Sixty thousand of these a year link the wooden legs of a folding rule to their hinge pivots. Taking the pivot axis as datum, the pivot is 1.96 mm in diameter and the washers beside the plate are 4.5 mm across; the leg ends in the plane of the axis, is 4.48 mm thick with its mid-plane 2.34 mm to one side, and has a saw slot 0.85 mm wide and 17.5 mm deep, crossed at mid-thickness by 2 mm pins 6.5 and 13.5 mm from the axis. When the rule is open, the next leg butts against this one, with only a 2.6 mm radius hollow round the axis; friction on the plate's faces puts up to 0.25 N m into it, reversing with each of 10,000 openings, and the plate is pushed into its slot by hand.

What can break here is the neck between eye and tail, bent to and fro by the friction. I blank the plate from 0.76 mm brass, which leaves 0.09 mm of play in the slot. A 0.8 mm radius at both roots leaves a neck 3.5 mm wide, where 6 x 250 / (0.76 x 3.5²) is about 160 MPa before the corners add to it. The tail starts 0.2 mm behind the leg's end. Started flush, the root would reach 2.94 mm from the axis and foul the next leg outside its 2.6 mm hollow. The fatigue life still has to be tested.

The eye matches the washers at 4.5 mm and is reamed 2 mm to run on the pivot. The tail is as wide as the leg is thick, leaving 1.25 mm of metal beside each pin hole. The pin holes are reamed 1.98 mm in the leg, for a light press fit. Tumbling breaks the tail's end edges by 0.15 mm, to lead it into the slot.

The part in CadQuery (millimetres):

```python
"""Knuckle plate."""

import cadquery as cq

LEG_T = 4.48
FOLD_GAP = 0.2  # between folded faces; takes the shellac, the planing tolerance and the swelling
LAYER_PITCH = LEG_T + FOLD_GAP
BARREL_D = 4.5
EYE_OFFSET = LAYER_PITCH / 2  # from a leg's middle plane to the pivot
PLATE_T, PLATE_L, PLATE_CORNER = 0.76, 17, 0.3  # the middle plate of three bears half of the joint's friction
NECK_R = 0.8  # both roots of a plate's eye, which the friction bends to and fro
PLATE_SETBACK = 0.2  # from the leg's end, so that the root clears the other leg when the ends butt
PLATE_LEAD = 0.15  # the edges of a plate's tail are broken in the tumbler, and lead it into its slot
PIVOT_HOLE = 2
PIN_X = (6.5, 13.5)
PIN_HOLE = 1.98  # H7: a light press fit in the plates, and no more than the wood springs back from
thickness = PLATE_T

eye = cq.Workplane("XY").circle(BARREL_D / 2).extrude(thickness / 2, both=True)
roots = cq.selectors.BoxSelector((-BARREL_D / 2, 0, -thickness), (0, BARREL_D / 2, thickness))
lead = (
    cq.Workplane("XZ")
    .pushPoints([(-PLATE_L, face * thickness / 2) for face in (1, -1)])
    .polygon(4, 2 * PLATE_LEAD)
    .extrude(LAYER_PITCH, both=True)
)

plate = (
    cq.Workplane("XY")
    .center(-PLATE_L, EYE_OFFSET)
    .rect(PLATE_L - PLATE_SETBACK, LEG_T, centered=(False, True))
    .extrude(thickness / 2, both=True)
    .edges("|Z")
    .fillet(PLATE_CORNER)
    .union(eye)
    .edges("|Z")
    .edges(roots)
    .fillet(NECK_R)
    .cut(lead)
    .faces(">Z")
    .workplane(origin=(0, 0, 0))
    .hole(PIVOT_HOLE)
    .pushPoints([(-x, EYE_OFFSET) for x in PIN_X])
    .hole(PIN_HOLE)
)

result = plate
```
